Design the upper mount for a pair of shock absorbers on a 6 kg field rover. It sits on the outside of a flat vertical wall.

Datum: the wall's outer face, at the height of the shock eyes, midway between the two shocks. The eye centres are 26 mm out from the wall and 13 mm to each side. Each eye is 8 mm across and 6 wide, takes an M3 bolt along the wall, and hangs on a 5.5 mm neck. The shock's wider cap starts 9 mm below the eye's centre. The shocks tilt by about 1° either way as the wheel moves. The wall has two M4 threads at eye height, 24 mm to each side.

A hard landing puts 35 N on each eye, upward. Mud and rain reach everything. We use 40 a year.

Both eyes share one M3 bolt, so a single nose can carry them. It is 38 wide and 14 high, and stands on a flange 58 x 16 x 10 that takes the two M4 screws beside it.

Each eye hangs in a slot 6.6 wide that is open below, so the shock goes in from underneath. The slot is 10 mm across, which leaves the neck room to tilt. The nose ends 7 mm below the eyes, 2 mm above the caps. The bolt hole is 3.1.

Two eyes at 35 N, 16 mm from the flange, bend the nose with 1,120 N mm. Its root has a section modulus of 38 × 14² / 6 = 1,241 mm³, so the stress is 0.9 MPa. That is low enough to print the block in PETG standing on its flange, although the load then pulls across the layers.

CAD program (CadQuery, mm):

```python
"""Shock block, drawn in the frame of one corner of the rover: X points out from the wall, Y along it and Z up. The brief's datum lies at (105, 0, 181)."""

import cadquery as cq

SIDES = (-1, 1)
FIT = 0.3  # play a side round a part in a printed pocket
HALF_W = 105
SHOCK_X = 131
SHOCK_Y = 13
SHOCK_TOP = 181
SHOCK_EYE_R, SHOCK_EYE_W = 4, 6
BLOCK_FLANGE_X, BLOCK_END_X, BLOCK_HALF, BLOCK_FLANGE_HALF = 115, 139, 19, 29
BLOCK_Z, BLOCK_SCREW_Y = (174, 188), 24
CLEARANCE = {3: 3.4, 4: 4.5}

low, high = BLOCK_Z
flange = (
    cq.Workplane("YZ", origin=(HALF_W, 0, (low + high) / 2))
    .rect(2 * BLOCK_FLANGE_HALF, high - low + 2)
    .extrude(BLOCK_FLANGE_X - HALF_W)
    .edges("|X")
    .chamfer(3)
)
nose = (
    cq.Workplane("XZ")
    .polyline([(BLOCK_FLANGE_X, low), (BLOCK_END_X, low), (BLOCK_END_X, high), (BLOCK_FLANGE_X, high)])
    .close()
    .extrude(BLOCK_HALF, both=True)
    .faces(">X")
    .edges(">Z")
    .chamfer(3.5)
)
mount = flange.union(nose)

for s in SIDES:
    pocket = (
        cq.Workplane("XZ", origin=(SHOCK_X, s * SHOCK_Y, SHOCK_TOP))
        .circle(SHOCK_EYE_R + 1)
        .extrude(SHOCK_EYE_W / 2 + FIT, both=True)
        .moveTo(0, (low - SHOCK_TOP) / 2)
        .rect(2 * (SHOCK_EYE_R + 1), SHOCK_TOP - low)
        .extrude(SHOCK_EYE_W / 2 + FIT, both=True)
    )
    mount = mount.cut(pocket)

pivot = cq.Workplane("XZ", origin=(SHOCK_X, 0, SHOCK_TOP)).circle(3.1 / 2).extrude(BLOCK_HALF, both=True)
screw_holes = (
    cq.Workplane("YZ", origin=(HALF_W, 0, SHOCK_TOP))
    .pushPoints([(s * BLOCK_SCREW_Y, 0) for s in SIDES])
    .circle(CLEARANCE[4] / 2)
    .extrude(BLOCK_FLANGE_X - HALF_W)
)

result = mount.cut(pivot).cut(screw_holes)
```
